- Holds a folded sensor arm while a rover drives or is carried, with its servos off, and tells the controller that the arm is home.
- Datum: the floor, under the arm's centre line; y runs toward the arm's elbow.
- The arm's boom is 7 wide and 10 high. Its underside is 25.6 up at y = 0 and falls by 6 degrees toward the elbow. It comes down from above, a little off line.
- A 3 x 2 disc magnet sits in the boom's underside at y = 0. A second one goes in the cradle, 2.5 below it, under a 2 mm foam pad.
- Lever switch: 12.8 x 6.5 x 5.8, two M1.6 screws 6.5 apart, centred near y = 17. It needs 1 mm of adjustment either way.
- Tapping screws, 2.2 mm, come up 6.5 through the floor at y = 0 and 22.
- A circuit board stands 9.7 to one side.
- The boom and sensor weigh about 30 g; transport jolts them.
- 100 a year.

One PA12 print does three jobs: it guides the boom, holds it and carries the switch, so all three keep their places relative to each other.

The block is 15 mm wide, which leaves 2.2 mm to the circuit board, and 12 long. Two horns rise 5 mm above the boom's underside. Between them the gap narrows from 13 mm to 9.4, so a boom that comes down a little off line is led in, with 1.2 mm of play each side at rest.

The seat is tilted by 6 degrees to match the boom and lies 1 mm lower for the pad. The magnet's hole is just as deep as the magnet, which lies flush with the seat, so the gap is the pad's 1 mm. A window through the block takes out material that carries nothing.

This departs from the brief's 2.5 mm gap and 2 mm pad, which make the hold too weak for transport. Across 2.5 mm the magnets would pull with about 0.2 N, and the switch's lever pushes the boom up with 0.25 N. So little but the boom's own weight, 0.3 N, would keep it down, and a jolt of about 1 g could lift it. Across 1 mm the pull is about 0.7 N, which holds to (0.7 - 0.25 + 0.3) / 0.3 = 2.5 g; beyond that there is only the drag of the unpowered servo. The pad's designer is asked for a pad 1 mm thick, in firm foam, since the pull grows as the gap closes. The elbow servo can still lift the boom off: that takes 1.0 N at most, and its peak of 0.18 N m gives 1.2 N at the magnet, 153 mm away.

A foot 2 mm thick runs on toward the elbow under a wall of 2.4 mm. The switch is bolted to that wall through slots, 1 mm either way, because a lever switch trips within a few tenths. Both floor screws have pilot holes through 8 mm of material.

The model, in FreeCAD:

```python
"""Cradle. Takes the stowed boom between two horns, holds it by a magnet, and carries the home switch.."""

import math
import FreeCAD as App
import Part
from FreeCAD import Vector

FLOOR_Z = 26
FINE_CLEAR = 1.8
TAP_PILOT = 1.7
SHOULDER_Y, SHOULDER_Z = -27.5, 40.5
POST_L = 121
BOOM_H = 10
BOOM_T = 7
FORK_AXIS = SHOULDER_Z - FLOOR_Z
STOW_ANGLE = 6  # the stowed boom rises by this, so that the head clears the floor
CRADLE_Y, CRADLE_L, CRADLE_W, CRADLE_WALL, CRADLE_SWITCH_Y, CRADLE_SCREWS = -60, 12, 15, 2.4, 17, (0, 22)
PAD_T = 1  # also the gap between the magnets, since the cradle's lies flush with the seat
CRADLE_MAGNET = (3, 2)
MAGNET_PLAY = 0.2
SWITCH_L = 12.8
SWITCH_T = 5.8
SWITCH_HOLES = 6.5
SWITCH_PRESSED = 6.1
SWITCH_SET = 1  # a switch trips at 6.4 and may be pressed to 5.8, so each sits in slots that give this much either way


def block(xs, ys, zs):
    """The box between these bounds."""
    return Part.makeBox(abs(xs[1] - xs[0]), abs(ys[1] - ys[0]), abs(zs[1] - zs[0]), Vector(min(xs), min(ys), min(zs)))


def both(half):
    return -half, half


CRADLE_TOP = FORK_AXIS + (SHOULDER_Y + POST_L - CRADLE_Y) * math.tan(math.radians(STOW_ANGLE)) - BOOM_H / 2 / math.cos(math.radians(STOW_ANGLE))  # the stowed boom's underside


def switch_slots(depth):
    """For a lever switch's two screws, in the switch's own frame."""
    r, s = FINE_CLEAR / 2, SWITCH_SET
    slots = []
    for x in both(SWITCH_HOLES / 2):
        wire = Part.Wire([
            Part.LineSegment(Vector(x + r, -s, 0), Vector(x + r, s, 0)).toShape(),
            Part.Arc(Vector(x + r, s, 0), Vector(x, s + r, 0), Vector(x - r, s, 0)).toShape(),
            Part.LineSegment(Vector(x - r, s, 0), Vector(x - r, -s, 0)).toShape(),
            Part.Arc(Vector(x - r, -s, 0), Vector(x, -s - r, 0), Vector(x + r, -s, 0)).toShape(),
        ])
        slots.append(Part.Face(wire).extrude(Vector(0, 0, -depth)))
    return slots


UNDER_BOOM = App.Placement(Vector(0, 0, CRADLE_TOP), App.Rotation(Vector(1, 0, 0), -STOW_ANGLE))
HOME_SWITCH = UNDER_BOOM * App.Placement(Vector(-SWITCH_T / 2, CRADLE_SWITCH_Y, -SWITCH_PRESSED),
                                         App.Rotation(Vector(0, 1, 0), Vector(0, 0, 1), Vector(1, 0, 0), "ZXY"))

half, gap = CRADLE_W / 2, BOOM_T / 2 + 1.2
profile = [(-half, 0), (half, 0), (half, CRADLE_TOP + 5), (half - 1, CRADLE_TOP + 5), (gap, CRADLE_TOP + 1), (-gap, CRADLE_TOP + 1),
           (1 - half, CRADLE_TOP + 5), (-half, CRADLE_TOP + 5), (-half, 0)]
outline = Part.makePolygon([Vector(x, -CRADLE_L / 2, z) for x, z in profile])
cradle = Part.Face(outline).extrude(Vector(0, CRADLE_L, 0))

window = block(both(half - 2), both(CRADLE_L / 2), (8, CRADLE_TOP - 6))
window = window.makeFillet(2, [e for e in window.Edges if e.BoundBox.YLength > 1])
cradle = cradle.cut(window)

seat = block(both(gap), both(CRADLE_L), (-PAD_T, 10 - PAD_T))
magnet = Part.makeCylinder((CRADLE_MAGNET[0] + MAGNET_PLAY) / 2, CRADLE_MAGNET[1], Vector(0, 0, -PAD_T - CRADLE_MAGNET[1]))
for tool in (seat, magnet):
    cradle = cradle.cut(tool.transformed(UNDER_BOOM.toMatrix()))

end = CRADLE_SWITCH_Y + SWITCH_L / 2 + 2
cradle = cradle.multiFuse([
    block(both(half), (0, end), (0, 2)),
    block((-SWITCH_T / 2 - CRADLE_WALL, -SWITCH_T / 2), (CRADLE_L / 2 - 1, end), (0, CRADLE_TOP - 4)),
    Part.makeCylinder(3, 8, Vector(0, CRADLE_SCREWS[1], 0)),
]).removeSplitter()

for y in CRADLE_SCREWS:
    cradle = cradle.cut(Part.makeCylinder(TAP_PILOT / 2, 9, Vector(0, y, 0)))
for slot in switch_slots(CRADLE_WALL):
    cradle = cradle.cut(slot.transformed(HOME_SWITCH.toMatrix()))

result = cradle
Part.show(result)
```
